- Lowest plate of a small indoor robot. It carries the battery and ties together the feet of three posts. One a year.
- Datum: robot centre, x ahead, y left.
- The plates above are 203.2 mm round and set the outline.
- Three wheel units pass through its level. Their vertical axes lie 61.4 mm from the centre at 0°, 120° and 240°, and each sweeps a radius of 36.3 mm.
- A gas cartridge 22 mm across passes down through the centre and is changed by hand.
- Posts stand on it, each with two M3 threads: at (21, ±72), (51, ±72) and (-85, ±15).
- A battery tray hangs under it by M3 screws at (-70, 0) and (-40, 0). Tray and battery weigh about 70 g; allow five times that for jolts.

The plate must leave three large openings and still join posts, battery and centre. It is flat, so I cut it from 3 mm acrylic on a laser, holes included.

Three round bays of 96 mm, centred 63.2 mm out, break through the rim and leave a three-armed plate. Each wheel unit clears its bay by about 10 mm. The sharp tips at the rim are rounded to 0.8 mm.

Between two bays the arm narrows to 13.5 mm. The weakest place along it is the tray's screw hole at x = -40, where 11.5 mm of width is left. A jolted battery of 3.5 N bends it with about 55 N mm, or 3 MPa, which acrylic bears easily.

The centre hole is 23 mm, so the cartridge passes with 0.5 mm all round. That leaves 3.7 mm of plate between the hole and each bay. Screw holes are 3.4 mm for M3.

The model, in CadQuery:

```python
"""Bottom deck."""

import math
import cadquery as cq

M3_CLEAR = 3.4
DECK_D, DECK_T = 203.2, 3
BAY_D, BAY_R, BAY_TIP_R = 96, 63.2, 0.8  # tips rounded


def polar(radius, angle, centre=(0, 0)):
    return centre[0] + radius * math.cos(math.radians(angle)), centre[1] + radius * math.sin(math.radians(angle))


POST_PITCH = 30
POSTS = [((36, -72), 0), ((36, 72), 180), ((-85, 0), -90)]  # centre, turn
POST_SCREWS = [polar(side * POST_PITCH / 2, turn, at) for at, turn in POSTS for side in (-1, 1)]
POD_SPACING = 106.4  # between the axes of the wheel units
PODS = [polar(POD_SPACING / math.sqrt(3), a) for a in (0, 120, 240)]  # front, left, right
CARTRIDGE_D = 22
CARTRIDGE_HOLE = CARTRIDGE_D + 1
TRAY_SCREWS = [(-70, 0), (-40, 0)]

bays = cq.Workplane("XY").polarArray(BAY_R, 0, 360, len(PODS)).circle(BAY_D / 2).extrude(DECK_T)

deck = (
    cq.Workplane("XY")
    .circle(DECK_D / 2)
    .extrude(DECK_T)
    .cut(bays)
    .edges("|Z")
    .fillet(BAY_TIP_R)
    .faces(">Z")
    .workplane(origin=(0, 0, 0))
    .hole(CARTRIDGE_HOLE)
    .pushPoints(POST_SCREWS + TRAY_SCREWS)
    .hole(M3_CLEAR)
)

result = deck
```
